When a sampler's carriage comes home, a small flag has to interrupt a fork light barrier. Please design the flag.

It hangs on the carriage's flat underside, z = 0, from two M2.5 threads at (0, 0) and (0, −5.5) mm; x points toward the sensor. With the carriage at home, the fork's mouth is at x = 9 and its closed end at x = 15.5. The fork is 6 mm wide, centred on y = −0.5, and its slot is open from z = −4.8 to 1.2. The light is safely broken once something opaque is 3 mm inside.

The carriage can run 1 mm past home against a rubber stop. The rail block ends at x = −5.5, and the rail's top is at z = −3.5, so screw heads count. No load, occasional acid drips, 300 a year.

Height is the scarce thing: there are 3.5 mm between the carriage and the rail. A flat 1 mm plate with button heads of 1.4 mm uses 2.4 and leaves 1.1 mm. No bend is needed, since the mounting face already lies within the slot's height.

The tongue is 4 mm wide, centred on the fork, and ends at x = 13. It therefore enters 4 mm, one more than the light needs, and after the 1 mm overrun still has 1.5 mm to the fork's closed end.

The root is 8 x 13.5 mm and takes both screws, so the flag cannot turn. It begins at x = −4, 1.5 mm from the rail block. The holes are 2.9 mm.

Laser-cut 304 is opaque when thin, stays flat and does not rust under the drips. Deburring is the only other step.

CAD program (CadQuery, mm):

```python
"""Radial flag. The brief's origin lies here at (-46, -18.5, 1), its axes point the same way, and the face z = 1 meets the carriage."""

import cadquery as cq

CLEAR = {2.5: 2.9, 3: 3.4, 4: 4.5, 5: 5.5}  # clearance holes, ISO 273 medium
ARM_Y = -19
TONGUE_X = -42
FLAG_T, FLAG_SCREWS, FLAG_X, FLAG_W = 1, [(-46, ARM_Y - 5), (-46, ARM_Y + 0.5)], (-50, -33), 4


def patch(xs, ys, r):
    """A rounded plate between two x and two y."""
    return (
        cq.Workplane("XY")
        .center(sum(xs) / 2, sum(ys) / 2)
        .rect(xs[1] - xs[0], ys[1] - ys[0])
        .extrude(FLAG_T)
        .edges("|Z")
        .fillet(r)
    )


flag = patch((FLAG_X[0], TONGUE_X), (ARM_Y - 9, ARM_Y + 4.5), 1)
flag = flag.union(patch(FLAG_X, (ARM_Y - FLAG_W / 2, ARM_Y + FLAG_W / 2), 1))
flag = flag.cut(cq.Workplane("XY").pushPoints(FLAG_SCREWS).circle(CLEAR[2.5] / 2).extrude(FLAG_T))

result = flag
```
